We need the middle strip of a robot's roof, running front to back between two side pieces called shoulders. Origin on the ground at the robot's middle, front toward −y, doors toward +x.

The shoulders' skin starts at z = 1,156 on an outline 740 long, leans in 3 degrees, and rounds over at 100 radius to a top at z = 1,289. Toward the doors it falls away in a 30 degree slope. The slope starts behind a brow at y = −250, which leans 30 degrees forward and is rounded at 12 radius. The shoulders reach inward to x = −143 and x = 93; the strip covers both edges and is joined to them there. The visible strip is 326 wide.

Through it come a screen console, 356 × 168 with 14 radius, centred on the slope at (182.5, 0, 1,240.5); a button well, 192 × 104 outside, centred at (−25, 287); and a 22 mm camera on the front curve, leaning 24 degrees forward. The well has a 10 mm flange, glued under the strip all round; the console's flange is glued under the shoulder on the door side. They close the gaps round both.

Drips must run off. The buttons' load goes elsewhere. It is wiped with disinfectant. 200 a year; nothing above 1,300.

This skin curves both ways, so it can't be bent from flat sheet, and 200 a year don't pay for an injection mould. I vacuum form it in coloured ABS, 3 mm thick. The 3 degree walls let it off the tool.

It lies over the shoulders, so that liquid runs down onto them and not into a joint. For that it follows their shape 3.2 mm higher: its own 3 mm and 0.2 mm for adhesive. From x = −163 to 163 it laps the far shoulder by 20 mm and the one on the door side by 70. That alone would leave its middle level at z = 1,292 over about 258 × 536, and liquid would stand there. So I crown it by 4 mm, like a low hipped roof: from a ridge at x = −34 it falls 1.8 degrees to the far edge, to the slope and to both ends, and it comes to z = 1,296. The front and rear curves stay as they are, and the camera with them. Some of the liquid leaves through the well, which is open to the rear. Only a wedge of about 3 cm² ahead of the brow stays level, and has to be wiped dry.

Over the far shoulder, which stays level, the adhesive thickens inward from 0.2 to 0.8 mm. I ask the well's designer to let its rim and flange follow the crown: at the well's front the rim rises by up to 1 mm, and the flange by up to 1.3.

The openings are routed after forming. The console's has 0.5 mm all round and notches the strip's edge, as the console's upper part reaches in to about x = 110. The well's opening is 193 × 105 and runs out into the rear curve. The camera's hole is drilled square to the front curve.

CAD program (FreeCAD, mm):

```python
"""Cap."""

import math
import FreeCAD as App
import Part
from FreeCAD import Vector

HALF_W, HALF_L, CORNER, TOP = 270, 370, 100, 1289
CORNER_Y = HALF_L - CORNER
WALL, SEAM, DRAFT = 3, 0.5, 3  # SEAM is the gap round the console and the well
CAP_Z = 1156
BAND_X = 163
BAND_RISE = 3.2
CROWN_X, CROWN_Y, CROWN_H = (-162, 94), 267, 4  # its foot ends about 1 inside the level top
SLOPE, SLOPE_Z, BROW_Y, BROW_LEAN, BROW_EDGE = 30, 1190, -250, 30, 12
CONSOLE_L = 356
CONSOLE_W = 168
CONSOLE_R = 14
CONSOLE_AT = 101
TOP_EYE_LEAN, TOP_EYE_D = 24, 22
WELL_AT = (-25, 287)
WELL_L = 186
WELL_W = 98
WELL_DEEP = 18
WELL_R = 12


def tan(degrees):
    return math.tan(math.radians(degrees))


def block(x0, x1, y0, y1, z0, z1):
    return Part.makeBox(x1 - x0, y1 - y0, z1 - z0, Vector(x0, y0, z0))


def rounded_block(length, width, radius, z0, z1):
    """A block centred on the z axis, with its upright edges rounded."""
    body = block(-length / 2, length / 2, -width / 2, width / 2, z0, z1)
    return body.makeFillet(radius, [e for e in body.Edges if e.BoundBox.ZLength > 1])


def prism(points, direction):
    return Part.Face(Part.makePolygon(points + points[:1])).extrude(direction)


def rim_of(faces):
    edges = [e for f in faces for e in f.Edges]
    return [e for e in edges if sum(e.isSame(other) for other in edges) == 1]


def slope_plane(inset=0.0):
    """The console's face: x along the robot, y up the slope from the console's middle, z out of it."""
    slope = math.radians(SLOPE)
    middle = Vector(HALF_W - CONSOLE_AT * math.cos(slope), 0, SLOPE_Z + CONSOLE_AT * math.sin(slope))
    up = Vector(-math.cos(slope), 0, math.sin(slope))
    out = Vector(math.sin(slope), 0, math.cos(slope))
    return App.Placement(middle - out * inset, App.Rotation(Vector(0, 1, 0), up, out, "ZXY"))


def dome_body(inset):
    """The top: a dome, with the console's slope scooped out of it behind the brow."""
    z0, out, face = CAP_Z - 30, -inset, slope_plane(inset)
    z1 = TOP + out
    foot = out + (CAP_Z - z0) * tan(DRAFT)
    head = out + (CAP_Z - z1) * tan(DRAFT)
    # the wedge narrows along its y, which is then turned up to z
    body = Part.makeWedge(
        -HALF_W - foot, z0, -HALF_L - foot, -HALF_L - head, -HALF_W - head,
        HALF_W + foot, z1, HALF_L + foot, HALF_L + head, HALF_W + head,
    ).rotated(Vector(0, 0, 0), Vector(1, 0, 0), 90)
    body = body.makeFillet(CORNER + out, [e for e in body.Edges if e.CenterOfMass.z > z0 + 1])

    brow = BROW_Y - inset * tan(45 - BROW_LEAN / 2)
    scoop = prism([
        Vector(brow, -HALF_W, 0),
        Vector(2 * HALF_L, -HALF_W, 0),
        Vector(2 * HALF_L, -HALF_W, CORNER),
        Vector(brow - CORNER * tan(BROW_LEAN), -HALF_W, CORNER),
    ], Vector(0, 2 * HALF_W, 0))
    inner_edge = [e for e in scoop.Edges if (e.CenterOfMass - Vector(brow, 0, 0)).Length < 1e-3]
    scoop = scoop.makeFillet(BROW_EDGE + inset, inner_edge)
    body = body.cut(scoop.transformed(face.toMatrix()))

    # the slope, the brow and the round between them all run along the slope's y
    up = face.Rotation.multVec(Vector(0, 1, 0))
    scooped = []
    for f in body.Faces:
        surface = f.Surface
        if isinstance(surface, Part.Plane) and abs(surface.Axis.dot(up)) < 1e-4:
            scooped.append(f)
        elif isinstance(surface, Part.Cylinder) and abs(surface.Axis.dot(up)) > 1 - 1e-6:
            scooped.append(f)
    return body.makeFillet(BROW_EDGE - inset, rim_of(scooped))


def dome_part(x0, x1, rise=0):
    """The dome's skin between x0 and x1; the cap stands proud by rise, and sheds liquid onto the shoulders."""
    shell = dome_body(-rise).cut(dome_body(WALL - rise))
    return shell.common(block(x0, x1, -2 * HALF_L, 2 * HALF_L, CAP_Z, 2 * TOP))


def top_eye_plane():
    """On the crown of the cap's front curve, z out of it."""
    lean = math.radians(TOP_EYE_LEAN)
    out = Vector(0, -math.sin(lean), math.cos(lean))
    centre = Vector(0, (TOP - CORNER - CAP_Z) * tan(DRAFT) - CORNER_Y, TOP - CORNER)
    return App.Placement(centre + out * (CORNER + BAND_RISE), App.Rotation(Vector(1, 0, 0), TOP_EYE_LEAN))


CROWN_Z = TOP + BAND_RISE


def crown_roof(z):
    """A low hipped roof that stands on the level z, and sheds liquid to all four sides."""
    (x0, x1), end = CROWN_X, 2 * CROWN_H * CROWN_Y / (CROWN_X[1] - CROWN_X[0])
    roof = prism([
        Vector(x0, -HALF_L, z),
        Vector(x1, -HALF_L, z),
        Vector((x0 + x1) / 2, -HALF_L, z + CROWN_H),
    ], Vector(0, 2 * HALF_L, 0))
    hips = prism([  # the hips, which fall as the sides do
        Vector(-HALF_W, -2 * CROWN_Y, z - end),
        Vector(-HALF_W, 2 * CROWN_Y, z - end),
        Vector(-HALF_W, 0, z + end),
    ], Vector(2 * HALF_W, 0, 0))
    return roof.common(hips)


cap = dome_part(-BAND_X, BAND_X, BAND_RISE)
cap = cap.fuse(crown_roof(CROWN_Z)).removeSplitter()
cap = cap.cut(crown_roof(CROWN_Z - WALL))  # the skin keeps its thickness

console = rounded_block(CONSOLE_L + 2 * SEAM, CONSOLE_W + 2 * SEAM, CONSOLE_R + SEAM, -2 * WALL, 2 * WALL)
cap = cap.cut(console.transformed(slope_plane().toMatrix()))

more = WALL + SEAM
well = rounded_block(WELL_L + 2 * more, WELL_W + 2 * more, WELL_R + more, WALL - 3 * WELL_DEEP, WALL)  # from above the crown
cap = cap.cut(well.translated(Vector(*WELL_AT, CROWN_Z)))

top_eye = Part.makeCylinder(TOP_EYE_D / 2, 6 * WALL, Vector(0, 0, -3 * WALL))
cap = cap.cut(top_eye.transformed(top_eye_plane().toMatrix()))

result = cap.removeSplitter()
Part.show(result)
```
